A motor's power receptacle has to stand 21 mm above a flat pad on the rear housing, with its leads passing down between them. The receptacle has a 44.5 mm square flange, a 34.9 mm barrel reaching 8 mm below it and solder cups reaching 13 mm; four M3 × 30 screws, 34.9 mm apart in a square, run through to threads in the pad. On the pad, a grommet rim 35 mm across stands 1.5 mm high. Both joints must keep out coolant, with flat rubber 1.5 mm thick round the screws, and must conduct to earth; the yearly number is 3,000.

I need a tube with a square outside, holes the full height and no undercut, and 3,000 a year carries a die, so the block is die-cast in A380. The outside drafts by 1 degree to about 44.5 mm at the top, flush with the receptacle.

The bore starts at 35.3 mm, 0.2 mm clear of the barrel on each side, and widens downward with 2.2 degrees of draft to 37 mm, which clears the grommet's rim. The screw holes widen the same way from 3.5 mm.

Each end is milled to a round land, 38.2 mm across, that stands 1.2 mm above the gasket's face. The lands meet the neighbours metal to metal, so they set the 21 mm height, carry the earth and limit the rubber's squeeze to 20%. At the foot the land is only 0.6 mm wide, but it carries just the pull of four M3 screws.

The part in FreeCAD (millimetres):

```python
"""Connector block."""

import math
import FreeCAD as App
import Part
from FreeCAD import Vector

BODY = 174
DIE_STOCK = 0.6
DIE_DRAFT = 1
CORE_DRAFT = 2.2
POWER_SHELL = (44.5, 34.9, 38.1, 34.9, 3.7)
SHELL_CORNER_R = 4
BLOCK_H = 21
BLOCK_BORE = 35.3
BLOCK_HOLE = 3.5
GASKET_WEB = 3.05
LAND_H = 1.2
POWER_LAND_R = POWER_SHELL[0] / 2 - GASKET_WEB - 0.1


def square_of(spacing):
    return [(x * spacing / 2, y * spacing / 2) for x, y in ((1, 1), (-1, 1), (-1, -1), (1, -1))]


def lean(height, angle=DIE_DRAFT):
    return height * math.tan(math.radians(angle))


def rounded_square(side, radius, z):
    arcs = [
        Part.makeCircle(radius, Vector(x, y, z), Vector(0, 0, 1), 90 * i, 90 * (i + 1))
        for i, (x, y) in enumerate(square_of(side - 2 * radius))
    ]
    edges = []
    for arc, following in zip(arcs, arcs[1:] + arcs[:1]):
        start = arc.valueAt(arc.LastParameter)
        end = following.valueAt(following.FirstParameter)
        edges += [arc, Part.makeLine(start, end)]
    return Part.Wire(edges)


def block_casting():
    side, height = POWER_SHELL[0] + 2 * lean(BLOCK_H + DIE_STOCK), BLOCK_H + 2 * DIE_STOCK
    radius, inset = SHELL_CORNER_R + 0.5, lean(height)
    bottom = rounded_square(side, radius, -DIE_STOCK)
    top = rounded_square(side - 2 * inset, radius - inset, height - DIE_STOCK)
    casting = Part.makeLoft([bottom, top], True, True)
    for diameter, points in ((BLOCK_BORE, [(0, 0)]), (BLOCK_HOLE, square_of(POWER_SHELL[1]))):
        for x, y in points:
            core = Part.makeCone(diameter / 2 + lean(height, CORE_DRAFT), diameter / 2, height, Vector(x, y, -DIE_STOCK))
            casting = casting.cut(core)
    return casting


lands = Part.makeCylinder(POWER_LAND_R, BLOCK_H)
body = Part.makeCylinder(BODY, BLOCK_H - 2 * LAND_H, Vector(0, 0, LAND_H))
block = block_casting().common(lands.fuse(body).removeSplitter())

result = block.removeSplitter()
Part.show(result)
```
